Closes the rod end of a 63 mm pneumatic cylinder. Datum: mounting face, positive towards the barrel.
- Barrel starts at 35.5; bore 63, sealed by a 59x2 O-ring.
- Barrel has two slots for size 8 switches on each side but the port's, 15.3 either side of its middle, floors 32 from the axis; switches slide in past the cap.
- Piston buffer, 30 to 40 mm in diameter, stops at 44.5.
- Register 45 d11 ahead of the face.
- Rod 20 mm; its spanner flats begin 30.5 ahead.
- Bush 26 x 25 long; rod seal 30 mm with a 32 mm snap bead.
- Cushion seal 34 x 7; the 26 mm sleeve through it reaches back to 16.
- Four M8 screws on a 56.5 square, heads 12.5 x 28.7, sunk below the face, 8.75 kN each.
- G3/8 port and M6x0.75 cushion needle with an M10x0.75 retainer, on one side, 37.5 from the axis.
- Body within 75 square.
- 12 bar, -20 to 80 °C, damp wiping.
- 20,000 a year.

Port, valve, bush and seals all need metal round them, so the cap is one casting. The block round port and valve is 22 mm thick, where pressure die casting would trap gas and risk leaks. It is gravity die-cast in A356 instead, then turned, drilled, tapped and painted.

Port and needle sit side by side, 10 and 11.5 mm either side of the centre line. Four cored pockets lighten the rest and leave about 3 mm of wall behind the O-ring groove.

The nose ends 28 mm ahead of the face, 2.5 mm short of the rod's flats. The bush is pressed in from the barrel's side against a shoulder.

Counterbores 29 mm deep sink the screw heads by 0.3 mm. The clamp puts about 135 MPa on their floors, so the casting needs the T6 temper. Three shallow channels cross the stop face and let air past the buffer when the piston sets off.

CAD program (FreeCAD, mm):

```python
"""Front cap."""

import FreeCAD as App
import Part
from FreeCAD import Vector
from math import acos, asin, atan2, cos, degrees, radians, sin, tan

BORE = 63
SQUARE = 75
HALF = SQUARE / 2
HOLE_PITCH = 56.5  # ISO 15552: four M8 on this square
LEAD = tan(radians(20))  # slope of the lead-ins that seals pass
EDGE = 0.3  # broken edges
TAP_LEAD = 3  # pitches that a tap's tip goes past the full thread
CAP_L = 35.5
CAP_DRAFT = 1.2
CAP_FILLET, CAP_EDGE = 0.8, 0.5
CAP_STOCK = 1  # on the faces of the casting that are machined
BOSS_R = (SQUARE - HOLE_PITCH) / 2
FLANK = 32  # recessed flanks, level with the floors of the switch slots
PAD_Z = 22.5  # the pads ramp down to the flanks from here, at 45 degrees
CHANNEL_W = 7.8  # lets a switch slide into the slot
PORT_FACE_W, PORT_FACE_BEVEL = 52, 2.5
REGISTER_D = 44.9
FRONT_REGISTER_L = 15
NOSE_D, NOSE_L, NOSE_DRAFT, NOSE_R = 42, 28, 1.5, 1
SPIGOT_D, SPIGOT_L, SPIGOT_CHAMFER = BORE - 0.05, 9, 0.6
SPIGOT_END = CAP_L + SPIGOT_L
CAP_GROOVE_D, CAP_GROOVE_W, CAP_GROOVE_Z = 59.8, 2.65, CAP_L + 3.8
CORE_ID, CORE_OD, CORE_FLOOR, CORE_RIB = 41, 54, 19, 4  # pockets that core the cap out from the barrel's side
CORES, CORE_PITCH, CORE_CORNER, CORE_DRAFT, CORE_R = 4, 60, 3, 2, 1.5  # they leave the port's side solid
VENTS, VENT_W, VENT_H, VENT_END = 3, 7, 1.2, 23  # channels that let air pass the buffer; one serves the bypass
POCKET_D = 28
FRONT_POCKET_Z = 8
CUSHION_MOUTH_D, CUSHION_MOUTH_L = 30, 3
CUSHION_GROOVE_D = 34
CUSHION_GROOVE_W = 7.3
CUSHION_GROOVE_Z = SPIGOT_END - CUSHION_MOUTH_L - CUSHION_GROOVE_W
BUSH_D = 26
BUSH_L = 25
BUSH_LEAD_L = 1.5
BUSH_Z = FRONT_POCKET_Z - BUSH_L
THROAT_D = 22
GLAND_D, GLAND_L, GLAND_LEAD_L = 30, 9.5, 1.8  # rod seal seat
BEAD_D, BEAD_W, BEAD_AT, BEAD_RAMP_L = 32, 1.5, 2.8, 2  # groove for the rod seal's bead; the lip slides out over the ramp
COUNTERBORE_D, COUNTERBORE_L, SCREW_HOLE_D = 13.5, 29, 8.6  # depth and through hole
PORT_X, PORT_Z = -10, 17
PORT_D, PORT_PITCH, PORT_THREAD_L = 16.66, 1.337, 12.5  # ISO 228 G3/8
SPOT_D, SPOT_DEPTH, PORT_MOUTH_D = 23, 0.5, 17  # ISO 1179 sealing seat
PORT_TAP_DEPTH = SPOT_DEPTH + PORT_THREAD_L + TAP_LEAD * PORT_PITCH
PORT_DRILL, PORT_DEPTH = 15, 19.5
FEED_D, FEED_DEPTH = 9.2, 36
NEEDLE_X, NEEDLE_Z = 11.5, 24
NEEDLE_THREAD, NEEDLE_PITCH, NEEDLE_THREAD_DEPTH = 6, 0.75, 20.2
NEEDLE_TAP_DEPTH = NEEDLE_THREAD_DEPTH + TAP_LEAD * NEEDLE_PITCH
RETAINER_D, RETAINER_PITCH, RETAINER_THREAD_L, RETAINER_DRILL = 10, 0.75, 3.5, 9.2  # its thread
RETAINER_TAP_DEPTH = RETAINER_THREAD_L + TAP_LEAD * RETAINER_PITCH
RETAINER_L = 7
VALVE_D, VALVE_DEPTH = 7.5, 13.5
VALVE_LEAD_L, CHAMFER_ANGLE = 0.6, 30  # lets the needle's O-ring in
VALVE_MOUTH_D = VALVE_D + 2 * VALVE_LEAD_L * tan(radians(CHAMFER_ANGLE))
CHAMBER_D, CHAMBER_DEPTH = 5.2, 24
SEAT_D, SEAT_DEPTH = 3, 33
BYPASS_D, BYPASS_X, BYPASS_Y = 2.5, NEEDLE_X + 1, 15.3
SLOT_AT = 15.3
PORT = Vector(PORT_X, HALF, PORT_Z)
NEEDLE = Vector(NEEDLE_X, HALF, NEEDLE_Z)
Z_AXIS = Vector(0, 0, 1)


def turned(*outline):
    """An outline of (diameter, z) points, revolved about z."""
    points = [Vector(d / 2, 0, z) for d, z in outline]
    return Part.Face(Part.makePolygon(points + points[:1])).revolve(Vector(), Z_AXIS, 360)


def rod_of(d, z0, z1):
    return Part.makeCylinder(d / 2, z1 - z0, Vector(0, 0, z0))


def ring_of(inner, outer, z0, z1):
    return turned((inner, z0), (outer, z0), (outer, z1), (inner, z1))


def smooth_wire(arcs, z, inset=0):
    """A counterclockwise outline of arcs, joined by tangent lines.

    An arc is (x, y, radius, start, end): its centre, its radius (negative if hollow)
    and the directions of the outward normal at its ends, in degrees.
    """
    bows = [[Vector(x + (r - inset) * cos(radians(a)), y + (r - inset) * sin(radians(a)), z)
             for a in (start, (start + end) / 2, end)] for x, y, r, start, end in arcs]
    edges = []
    for bow, following in zip(bows, bows[1:] + bows[:1]):
        edges.append(Part.Arc(*bow).toShape())
        if (following[0] - bow[2]).Length > 1e-4:
            edges.append(Part.LineSegment(bow[2], following[0]).toShape())
    return Part.Wire(edges)


def four_times(arcs):
    """Arcs of one quarter of an outline, repeated about the origin."""
    return [(x * c - y * s, x * s + y * c, r, start + turn, end + turn)
            for turn, c, s in ((0, 1, 0), (90, 0, 1), (180, -1, 0), (270, 0, -1))
            for x, y, r, start, end in arcs]


def drafted(arcs, z0, z1, draft):
    """A solid that narrows from the outline at z0 to z1."""
    inset = abs(z1 - z0) * tan(radians(draft))
    return Part.makeLoft([smooth_wire(arcs, z0), smooth_wire(arcs, z1, inset)], True, True)


def square_wire(side, z):
    h = side / 2
    return Part.makePolygon([Vector(x, y, z) for x, y in ((-h, -h), (h, -h), (h, h), (-h, h), (-h, -h))])


def pad_outline():
    """A rounded square with channels in both sides and the underside."""
    r, at = CAP_FILLET, HOLE_PITCH / 2
    channels = []
    for y in (-SLOT_AT, SLOT_AT):
        low, high = y - CHANNEL_W / 2, y + CHANNEL_W / 2
        channels += [(HALF - r, low - r, r, 0, 90),
                     (FLANK + r, low + r, -r, 90, 0),
                     (FLANK + r, high - r, -r, 0, -90),
                     (HALF - r, high + r, r, -90, 0)]
    corner = [(at, at, BOSS_R, 0, 90)]
    sides = four_times(channels + corner)
    n = len(channels) + 1
    return sides[:n] + sides[2 * n - 1:]  # no channels in the port's side


def body_outline():
    """A square between the flanks, with a round boss at each corner."""
    r, at = CAP_FILLET, HOLE_PITCH / 2
    angle = acos((FLANK + r - at) / (BOSS_R + r))
    y = at - (BOSS_R + r) * sin(angle)
    a = degrees(angle)
    return four_times([(FLANK + r, y, -r, 0, -a),
                       (at, at, BOSS_R, -a, 90 + a),
                       (y, FLANK + r, -r, 90 + a, 90)])


def cap_body(stock=0):
    """The cast outside of a cap, with stock on both end faces and the port face."""
    top, length = CAP_L + stock, CAP_L + 2 * stock
    slope = tan(radians(CAP_DRAFT))
    ramps = Part.makeLoft([square_wire(HOLE_PITCH, PAD_Z - BOSS_R),
                           square_wire(HOLE_PITCH + 2 * CAP_L, PAD_Z - BOSS_R + CAP_L)], True, True)
    pads = drafted(pad_outline(), top, -stock, CAP_DRAFT).common(ramps)

    arcs = body_outline()
    body = Part.makeLoft([smooth_wire(arcs, top),
                          smooth_wire(arcs, CAP_EDGE, (top - CAP_EDGE) * slope),
                          smooth_wire(arcs, -stock, length * slope + CAP_EDGE + stock)], True, True)
    body = body.fuse(pads).removeSplitter()

    # the port face has no draft
    outline = [(0, -stock), (HALF - PORT_FACE_BEVEL - stock, -stock), (HALF + stock, PORT_FACE_BEVEL + stock),
               (HALF + stock, CAP_L + stock), (0, CAP_L + stock), (0, -stock)]
    port_face = Part.Face(Part.makePolygon([Vector(-PORT_FACE_W / 2, y, z) for y, z in outline]))
    return body.fuse(port_face.extrude(Vector(PORT_FACE_W, 0, 0))).removeSplitter()


def nose():
    length = NOSE_L - FRONT_REGISTER_L
    end_r = NOSE_D / 2 - length * tan(radians(NOSE_DRAFT))
    part = Part.makeCone(end_r, NOSE_D / 2, length, Vector(0, 0, -NOSE_L))
    part = part.fuse(rod_of(REGISTER_D - 2 * EDGE, -FRONT_REGISTER_L, 0)).removeSplitter()
    edges = [e for e in part.Edges if isinstance(e.Curve, Part.Circle) and e.Curve.Radius < NOSE_D / 2 + 0.1]
    return part.makeFillet(NOSE_R, edges)


def spigot_outline():
    return [(SPIGOT_D, CAP_L), (SPIGOT_D, SPIGOT_END - SPIGOT_CHAMFER), (SPIGOT_D - 2 * SPIGOT_CHAMFER * LEAD, SPIGOT_END)]


def core_pockets():
    """Ribbed pockets between the cushion boss and the spigot's wall, and the channels across the boss."""
    top = SPIGOT_END + CAP_STOCK
    r = CORE_CORNER
    inner, outer = CORE_ID / 2 + r, CORE_OD / 2 - r  # where the corners' centres lie
    side = CORE_PITCH / 2
    a = side - degrees(asin((CORE_RIB / 2 + r) / inner))
    b = side - degrees(asin((CORE_RIB / 2 + r) / outer))
    inner_x, inner_y = inner * cos(radians(a)), inner * sin(radians(a))
    outer_x, outer_y = outer * cos(radians(b)), outer * sin(radians(b))
    pocket = drafted([(0, 0, CORE_OD / 2, -b, b),
                      (outer_x, outer_y, r, b, side + 90),
                      (inner_x, inner_y, r, side + 90, 180 + a),
                      (0, 0, -CORE_ID / 2, 180 + a, 180 - a),
                      (inner_x, -inner_y, r, 180 - a, 270 - side),
                      (outer_x, -outer_y, r, 270 - side, 360 - b)], top, CORE_FLOOR, CORE_DRAFT)
    pocket = pocket.makeFillet(CORE_R, [e for e in pocket.Edges if e.CenterOfMass.z < CORE_FLOOR + 0.1])

    y = VENT_W / 2 - CORE_R
    vent = drafted([(VENT_END - CORE_R, -y, CORE_R, -90, 0),
                    (VENT_END - CORE_R, y, CORE_R, 0, 90),
                    (CORE_R, y, CORE_R, 90, 180),
                    (CORE_R, -y, CORE_R, 180, 270)], top, SPIGOT_END - VENT_H, 20)
    vent_angle = degrees(atan2(BYPASS_Y, BYPASS_X))
    return [*[pocket.rotated(Vector(), Z_AXIS, 180 + i * CORE_PITCH) for i in range(CORES)],
            *[vent.rotated(Vector(), Z_AXIS, vent_angle + i * 360 / VENTS) for i in range(VENTS)]]


def hole(at, d, depth, start=0):
    """A hole into the port's side, between two depths."""
    return Part.makeCylinder(d / 2, depth - start, at - Vector(0, start, 0), Vector(0, -1, 0))


def countersink(at, d, mouth_d, start):
    length = (mouth_d - d) / 2 / tan(radians(CHAMFER_ANGLE))
    return Part.makeCone(mouth_d / 2, d / 2, length, at - Vector(0, start, 0), Vector(0, -1, 0))


def cap(register_l, pocket_z):
    """The cap without its nose and the seats for bush and rod seal: register, spigot, cushion pocket, screw holes, port and cushion valve."""
    part = cap_body()
    part = part.fuse(turned((0, 0), (REGISTER_D, 0), (REGISTER_D, EDGE - register_l), (REGISTER_D - 2 * EDGE, -register_l), (0, -register_l)))
    part = part.fuse(turned((0, CAP_L), *spigot_outline(), (0, SPIGOT_END))).removeSplitter()
    part = part.cut(core_pockets())
    for tool in (ring_of(CAP_GROOVE_D, BORE, CAP_GROOVE_Z, CAP_GROOVE_Z + CAP_GROOVE_W),
                 rod_of(CUSHION_GROOVE_D, CUSHION_GROOVE_Z, CUSHION_GROOVE_Z + CUSHION_GROOVE_W),
                 rod_of(CUSHION_MOUTH_D, SPIGOT_END - CUSHION_MOUTH_L, SPIGOT_END),
                 rod_of(POCKET_D, pocket_z, SPIGOT_END)):
        part = part.cut(tool)
    for x in (-HOLE_PITCH / 2, HOLE_PITCH / 2):
        for y in (-HOLE_PITCH / 2, HOLE_PITCH / 2):
            part = part.cut(Part.makeCylinder(COUNTERBORE_D / 2, COUNTERBORE_L, Vector(x, y, 0)))
            part = part.cut(Part.makeCylinder(SCREW_HOLE_D / 2, CAP_L, Vector(x, y, 0)))
    for d, depth in ((SPOT_D, SPOT_DEPTH), (PORT_DRILL, PORT_DEPTH), (FEED_D, FEED_DEPTH)):
        part = part.cut(hole(PORT, d, depth))
    part = part.cut(hole(PORT, PORT_D, PORT_TAP_DEPTH, SPOT_DEPTH))
    part = part.cut(countersink(PORT, PORT_D, PORT_MOUTH_D, SPOT_DEPTH))
    for d, depth in ((RETAINER_D, RETAINER_TAP_DEPTH), (RETAINER_DRILL, RETAINER_L), (NEEDLE_THREAD, NEEDLE_TAP_DEPTH), (CHAMBER_D, CHAMBER_DEPTH), (SEAT_D, SEAT_DEPTH)):
        part = part.cut(hole(NEEDLE, d, depth))
    part = part.cut(hole(NEEDLE, VALVE_D, VALVE_DEPTH, RETAINER_L))
    part = part.cut(countersink(NEEDLE, VALVE_D, VALVE_MOUTH_D, RETAINER_L))
    part = part.cut(Part.makeCylinder(BYPASS_D / 2, SPIGOT_END - NEEDLE_Z, Vector(BYPASS_X, BYPASS_Y, NEEDLE_Z)))
    return part.removeSplitter()


def gland_outline():
    """The rod seal's seat, from the end of the nose."""
    return [(GLAND_D + 2 * GLAND_LEAD_L * LEAD, 0), (GLAND_D, GLAND_LEAD_L), (GLAND_D, GLAND_L), (THROAT_D, GLAND_L)]


def bush_seat_outline():
    return [(BUSH_D + 2 * BUSH_LEAD_L * LEAD, FRONT_POCKET_Z), (BUSH_D, FRONT_POCKET_Z - BUSH_LEAD_L), (BUSH_D, BUSH_Z)]


part = cap(FRONT_REGISTER_L, FRONT_POCKET_Z).fuse(nose()).removeSplitter()
part = part.cut(turned((0, FRONT_POCKET_Z), *bush_seat_outline(), (0, BUSH_Z)))
part = part.cut(rod_of(THROAT_D, -NOSE_L, BUSH_Z))
for seat in (turned((THROAT_D, 0), *gland_outline()),
             turned((GLAND_D, BEAD_AT), (BEAD_D, BEAD_AT), (BEAD_D, BEAD_AT + BEAD_W), (GLAND_D, BEAD_AT + BEAD_W + BEAD_RAMP_L))):
    part = part.cut(seat.translated(Vector(0, 0, -NOSE_L)))

result = part.removeSplitter()
Part.show(result)
```
